- Fixed axle for the tensioning wheel of a small rubber track.
- All positions are measured from the wheel's mid-plane.
- Two ball bearings 20 × 47 × 14, outer faces at ±26.5. Their outer rings are pressed into the wheel; the inner rings stand still.
- Two end caps of 17.97 mm bore guard the bearings. Each must stop 0.15 mm short of its inner ring.
- A fork holds the axle between cheeks 65.9 mm apart. M10 screws enter from each side and reach 15 mm past the cheek's inner face.
- Radial load 1.5 kN: two belt runs at 750 N each.
- Mud and water. Must come apart for a bearing change.
- 100 a year.

Nothing may press through the balls when this wheel is put together, so the axle slides through the bearings and sets the caps itself.

It is turned from C45 bar and zinc-plated, with both bearing seats cut in one set-up. The middle is 19.98 mm, a sliding fit in the 20 mm inner rings. At ±26.65 it steps down to 18.01 mm. The caps are pressed on there, 0.04 mm tight, and stop on the shoulders, 0.15 mm clear of each ring.

The length is 65.88 mm, so the fork clamps the axle's ends. Each end has an M10 thread 20 mm deep, more than the screw's 15 mm.

Strength is ample. With 750 N at each bearing, 13.4 mm from the cheek, the bending moment is 10 N m, or about 14 MPa in the drilled section. The bearing's bore sets the diameter, not the stress.

CAD program (build123d, mm):

```python
"""Idler axle."""

from build123d import *

PLATE = 4.76
PITCH = {3: 0.5, 4: 0.7, 5: 0.8, 6: 1, 8: 1.25, 10: 1.5}
TIGHT = 0.01
B6204 = (20, 47, 14)
IDLER_W = 58
FRAME_IN = 76
FORK_OUT = FRAME_IN - 0.6
FORK_IN = FORK_OUT - 2 * PLATE
END_PLAY, AXLE_THREAD = 0.15, 20
STANDING, CAP_STEP = 0.02, 2  # the wheels' inner rings stand still, and slide on their axle, which is so much thinner under the caps
BEARING_SET = 2.5


def half_section(*points):
    """For a revolve about Z: corners as (diameter, z)."""
    with BuildSketch(Plane.XZ) as sketch:
        Polygon(*[(d / 2, z) for d, z in points], align=None)
    return sketch.sketch


def tapped_end(d, z, way, depth):
    """Corners of a blind thread in an end face, from the drill's point to the mouth."""
    core, deep = d - PITCH[d], depth + 3 * PITCH[d]
    return [(0, z + way * (deep + 0.3 * core)), (core, z + way * deep), (core, z + way * depth), (d, z + way * depth), (d, z)]


def axle_section(bearing, w, length, thread):
    """A fixed axle with a thread in each end. The bearings slide on it; each cap stops on a shoulder, just short of its inner ring."""
    d, seat, h, shoulder = bearing[0] - STANDING, bearing[0] - CAP_STEP + TIGHT, length / 2, w / 2 - BEARING_SET + END_PLAY
    half = [(d, shoulder - 0.2), (d - 0.4, shoulder), (seat, shoulder), (seat, h - 0.3), (seat - 0.6, h), *tapped_end(thread, h, -1, AXLE_THREAD)[::-1]]
    return half_section(*half, *[(a, -z) for a, z in half[::-1]])


with BuildPart() as p:
    revolve(axle_section(B6204, IDLER_W, FORK_IN, 10), Axis.Z)

result = p.part
```
